A screw-driven carrier moves 25 mm up and down in a small gripper and works both fingers. Take the screw's axis and the line through the two finger pivots as datum. The pivots are M3 bolts 21 mm to each side, in forks with a 20 mm gap whose bodies begin 6.2 mm from the pivot. The steel nut has a 25 × 3 mm flange with three 3.4 mm holes on a 19 mm circle, and a barrel of 13.2 × 11 mm below it; the flange's underside lies 0.9 mm above datum. At the bottom of the stroke the carrier lands on two ribs, 6.5 mm below datum. There it must also trip a microswitch, 18.5 mm in front of the axis, whose lever is 3.6 mm wide, at a point that can be adjusted. The thrust is 50 N, and 300 N at a stall either way. Needed: 200 a year, for dry rooms.

With the nut's flange on top, closing presses it into the carrier, and its three screws take the thrust only when the gripper opens. The flange sits in a recess 1.2 mm deep. Lock nuts go into pockets from below, which leave 2.4 mm of plastic under the flange.

The body is a 34 mm hub, 8.6 mm thick, with two arms 19.4 mm wide that fill the forks with 0.3 mm to spare on each side. The knuckles have a 5 mm radius, inside the 6.2 mm the forks leave, and run down to the flat underside at 45°.

A front lug carries an M3 stop screw for the switch. A steel nut in a slot takes the lever's force. The screw also forms its own thread in a 2.6 mm hole, which keeps it set. A groove under the lug clears the lever.

It is printed in PETG on its underside, so the arms bend along the layers and not across them. The pivots and the stop screw's hole are drilled.

The part in CadQuery (millimetres):

```python
"""Carrier. z = 0 is its underside, 6.5 mm below the line through the pivots; the front is at -y."""

import cadquery as cq
from math import cos, radians, sqrt, tan

M3_CLEAR = 3.4
PIVOT_HOLE = 3.2  # an M3 bolt runs in it
NUT = {2: (4, 1.6), 3: (5.5, 2.4)}  # ISO 4032: across flats, height
TRAP_PLAY = 0.3  # of a nut in its pocket
HEAD_ROOM_D = 6.2  # twice this reaches right across a nut's pocket
LEAD_IN, EDGE_BREAK = 0.5, 0.3
LAYER = 0.2  # of the prints
CARRIER_PIVOT_X = 21
TONGUE_W = 19.4
KNUCKLE_R = 5  # of the arms' ends, round the pivots
SWITCH_Y = -18.5
LEVER_W = 3.6
FLANGE_D = 25
FLANGE_SUNK = 1.2
BARREL_D = 13.2
FLANGE_PCD = 19
FLANGE_SCREWS = 3
HUB_D, CARRIER_T, CARRIER_PIVOT_H = 34, 8.6, 6.5
HUB_BLEND = 3  # into the arms
NUT_PLAY = 0.4  # on the nut's barrel and flange
FLANGE_TRAP_H = 5  # pockets of the flange's lock nuts
LUG_W, LUG_FRONT = 12, -23.5
STOP_NUT_H, STOP_SLOT_H = 3.6, 2.8  # the nut's slot: its floor and its height
LEVER_ROOM_W, LEVER_ROOM_H = LEVER_W + 1, 1.4  # groove under the lug, so that only the stop screw meets the lever
STOP_HOLE_D = 2.6  # drilled; the stop screw forms its own thread in it, and so stays set
BOTTOM = (True, True, False)
FLANGE_ANGLES = [90 + 360 * k / FLANGE_SCREWS for k in range(FLANGE_SCREWS)]


def nut_trap(d, height):
    """A hexagonal prism with a corner along y."""
    corners = (NUT[d][0] + TRAP_PLAY) / cos(radians(30))
    return cq.Workplane("XY").polygon(6, corners).extrude(height).rotate((0, 0, 0), (0, 0, 1), 90)


def pivot_bore(width):
    """The hole of a cross bolt, along y, with a lead-in at each face."""
    radius, half = PIVOT_HOLE / 2, width / 2
    return (
        cq.Workplane("XY")
        .polyline([(0, -half), (radius + EDGE_BREAK, -half), (radius, EDGE_BREAK - half), (radius, half - EDGE_BREAK), (radius + EDGE_BREAK, half), (0, half)])
        .close()
        .revolve(360, (0, 0, 0), (0, 1, 0))
    )


def roofed_pocket(d, depth):
    """A pocket on the printer's bed round an M3 hole. Its roof closes in two steps, one way and then the other, so that it needs no support."""
    pocket = nut_trap(d, depth)
    for layers, span in ((1, 2 * HEAD_ROOM_D), (2, M3_CLEAR)):
        height = depth + layers * LAYER
        step = cq.Workplane("XY").box(M3_CLEAR, span, height, centered=BOTTOM)
        pocket = pocket.union(nut_trap(d, height).intersect(step))
    return pocket


trap = NUT[3][0] + TRAP_PLAY
bore = (BARREL_D + NUT_PLAY) / 2

carrier = (
    cq.Workplane("XY")
    .circle(HUB_D / 2)
    .extrude(CARRIER_T)
    .union(cq.Workplane("XY").box(2 * CARRIER_PIVOT_X, TONGUE_W, CARRIER_T, centered=BOTTOM))
    .edges("|Z")
    .filter(lambda edge: abs(edge.Center().x) < HUB_D / 2)
    .fillet(HUB_BLEND)
)

# Two arms; each knuckle runs down to the underside at 45 degrees
slant = KNUCKLE_R * sqrt(0.5)
knuckle_top = CARRIER_PIVOT_X - sqrt(KNUCKLE_R**2 - (CARRIER_T - CARRIER_PIVOT_H) ** 2)
arm = (
    cq.Workplane("XZ")
    .moveTo(0, 0)
    .lineTo(CARRIER_PIVOT_X + 2 * slant - CARRIER_PIVOT_H, 0)
    .lineTo(CARRIER_PIVOT_X + slant, CARRIER_PIVOT_H - slant)
    .threePointArc((CARRIER_PIVOT_X + slant, CARRIER_PIVOT_H + slant), (knuckle_top, CARRIER_T))
    .lineTo(0, CARRIER_T)
    .close()
    .extrude(TONGUE_W / 2, both=True)
)
carrier = (
    carrier.union(arm)
    .union(arm.mirror("YZ"))
    .edges("%CIRCLE")
    .filter(lambda edge: abs(edge.radius() - KNUCKLE_R) < 0.01)
    .chamfer(LEAD_IN)
)
for x in (-CARRIER_PIVOT_X, CARRIER_PIVOT_X):
    carrier = carrier.cut(pivot_bore(TONGUE_W).translate((x, 0, CARRIER_PIVOT_H)))

# Lug of the stop screw, with the slot for its nut
carrier = carrier.union(
    cq.Workplane("XY", origin=(0, LUG_FRONT, 0)).box(LUG_W, -LUG_FRONT, CARRIER_T, centered=(True, False, False))
)
slot = nut_trap(3, STOP_SLOT_H).union(
    cq.Workplane("XY", origin=(0, -LUG_W, 0)).box(trap, LUG_W, STOP_SLOT_H, centered=(True, False, False))
)
carrier = carrier.cut(slot.translate((0, SWITCH_Y, STOP_NUT_H)))
for layers, span in ((1, trap), (2, STOP_HOLE_D + LAYER)):  # the slot's roof closes round the hole in two steps
    carrier = carrier.cut(
        cq.Workplane("XY", origin=(0, SWITCH_Y, STOP_NUT_H + STOP_SLOT_H))
        .box(span, STOP_HOLE_D + LAYER, layers * LAYER, centered=BOTTOM)
    )
under_lug = cq.Workplane("XY", origin=(0, SWITCH_Y, 0))
carrier = carrier.cut(under_lug.circle(STOP_HOLE_D / 2).extrude(CARRIER_T))
carrier = carrier.cut(under_lug.box(LUG_W, LEVER_ROOM_W, LEVER_ROOM_H, centered=BOTTOM))

# Bore and recess of the flanged nut
floor = CARRIER_T - FLANGE_SUNK
rim = (FLANGE_D + NUT_PLAY) / 2
carrier = carrier.cut(
    cq.Workplane("XZ")
    .polyline([(0, 0), (bore, 0), (bore, floor - EDGE_BREAK), (bore + EDGE_BREAK, floor), (rim, floor), (rim, CARRIER_T), (0, CARRIER_T)])
    .close()
    .revolve(360, (0, 0, 0), (0, 1, 0))
)

# Flange screws; their nut traps open into the bore
screw_hole = cq.Workplane("XY").circle(M3_CLEAR / 2).extrude(CARRIER_T)
pocket = roofed_pocket(3, FLANGE_TRAP_H)
opening = (
    cq.Workplane("XY")
    .box(trap, trap * tan(radians(30)), FLANGE_TRAP_H, centered=BOTTOM)
    .translate((-trap / 2, 0, 0))
)
for angle in FLANGE_ANGLES:
    for tool in (screw_hole, pocket, opening):
        carrier = carrier.cut(tool.translate((FLANGE_PCD / 2, 0, 0)).rotate((0, 0, 0), (0, 0, 1), angle))

result = carrier
```
